On each foot shell of a leg trainer, an arm that supports the calf swings about a screw. This part holds that screw and spaces the arm off the shell.

- It sits on the outside of a 4 mm steel wall, over a 6.6 mm hole. The ankle lies behind the wall, so nothing may protrude there.
- The screw is a shoulder screw: shoulder 8 × 10 mm, thread M6, 11 mm long. Its shoulder stops on this part.
- A bronze washer, 8 × 20 × 1.5 mm, lies on this part's face under the arm.
- Disc springs under the screw's head load the joint with about 1 kN to give friction.
- Two per machine, 1,000 a year.

The screw's length sets the height. Its thread is 11 mm long and the wall is 4 mm thick, so below 7 mm the tip would come out at the ankle. At 8 mm it ends 1 mm inside the wall, and the M6 thread engages over 8 mm, ample for the 1 kN of the springs.

The outside is 20 mm, the same as the bronze washer, so the washer is supported almost to its edge. The screw's shoulder stops on the ring round the thread.

It is a plain ring turned from S235 bar, drilled, parted off and tapped. That steel welds well to the shell's wall, where the 6.6 mm hole lets the thread pass. A 0.5 mm chamfer breaks the outer edge under the washer.

The part in CadQuery (millimetres):

```python
"""Calf boss."""

import cadquery as cq

CALF_BOSS_H = 8

result = (
    cq.Workplane("XY")
    .circle(10)
    .extrude(CALF_BOSS_H)
    .faces(">Z")
    .edges()
    .chamfer(0.5)
    .cut(cq.Workplane("XY").circle(3).extrude(CALF_BOSS_H))
)
```
